The operator of a walk-behind tractor steers and lifts through two handles. They are fixed to the rear wall of its removable cover, which also holds the cooling fans. Datum: bottom middle of that wall, x across, y up.
- Side sheets, which it joins for good, have inner faces at x ±231.9. Height available: 535.
- Each handle: two M10 bolts at x ±193, y 143 and 273. The handles' spacing varies by ±2 mm.
- 500 N down on the end of one grip, 450 mm behind the wall.
- Two 120 mm fans at x ±75, y 450: 115.6 mm air opening, M4 screws 105 apart.
- Charging socket, M30, at (−100, 340). Cable gland, M20, at (120, 300).
- Rain, dust, vibration.
- 40 a year.

The handles decide the thickness. 500 N × 450 mm = 225 N m, and bolts 130 mm apart turn that into 1.7 kN each, pulling 39 mm from the side sheet. Held at both sides, a band of plate 100 mm high, less the bolt's hole, sees about 185 MPa at 4.76 mm. In 1.9 mm cover sheet the same load would pass 1,000 MPa. I take 4.76 mm S355.

Being flat, it needs only the laser, which cuts every opening at once. The outline is 463.8 × 533 mm, 1 mm short at top and bottom.

The handle holes are slots, 11 mm high with 4 mm between end centres sideways, so the handles can shift to suit the box between them. The fan openings leave 34 mm of plate between them and 26 mm above. Socket and gland get holes of 30.3 and 20.3 mm.

The part in CadQuery (millimetres):

```python
"""Back panel. It closes the canopy and carries the fans; the handles slide in its slots to suit the control box"""

import cadquery as cq

THIN = 1.9
PLATE = 4.76
CLEAR = {3: 3.2, 4: 4.5, 5: 5.5, 6: 6.6, 8: 9, 10: 11, 12: 13.5, 20: 20.3}
HALF = 230
CANOPY_HALF = HALF + THIN
BACK_H = 535
SOCKET_AT, GLAND_AT, SOCKET_HOLE, GLAND_HOLE = (-100, 340), (120, 300), 30.3, 20.3  # on the back panel
FAN_AT = [(75, 450), (-75, 450)]
FAN_SCREWS = 105
FAN_BORE = 115.6
HANDLE_X = 193
HANDLE_ROOT = 228
FOOT_BOLTS = (HANDLE_ROOT - 85, HANDLE_ROOT + 45)
FOOT_SLIDE = 4


def grid(a, b):
    return [(i * a / 2, j * b / 2) for i in (1, -1) for j in (1, -1)]


panel = (
    cq.Workplane("XY")
    .pushPoints([(0, BACK_H / 2)])
    .rect(2 * CANOPY_HALF, BACK_H - 2)
    .pushPoints([(side * HANDLE_X, y) for side in (1, -1) for y in FOOT_BOLTS])
    .slot2D(FOOT_SLIDE + CLEAR[10], CLEAR[10])
    .pushPoints([SOCKET_AT])
    .circle(SOCKET_HOLE / 2)
    .pushPoints([GLAND_AT])
    .circle(GLAND_HOLE / 2)
    .pushPoints(FAN_AT)
    .circle(FAN_BORE / 2)
    .pushPoints([(x + dx, y + dy) for x, y in FAN_AT for dx, dy in grid(FAN_SCREWS, FAN_SCREWS)])
    .circle(CLEAR[4] / 2)
    .extrude(PLATE)
)

result = panel
```
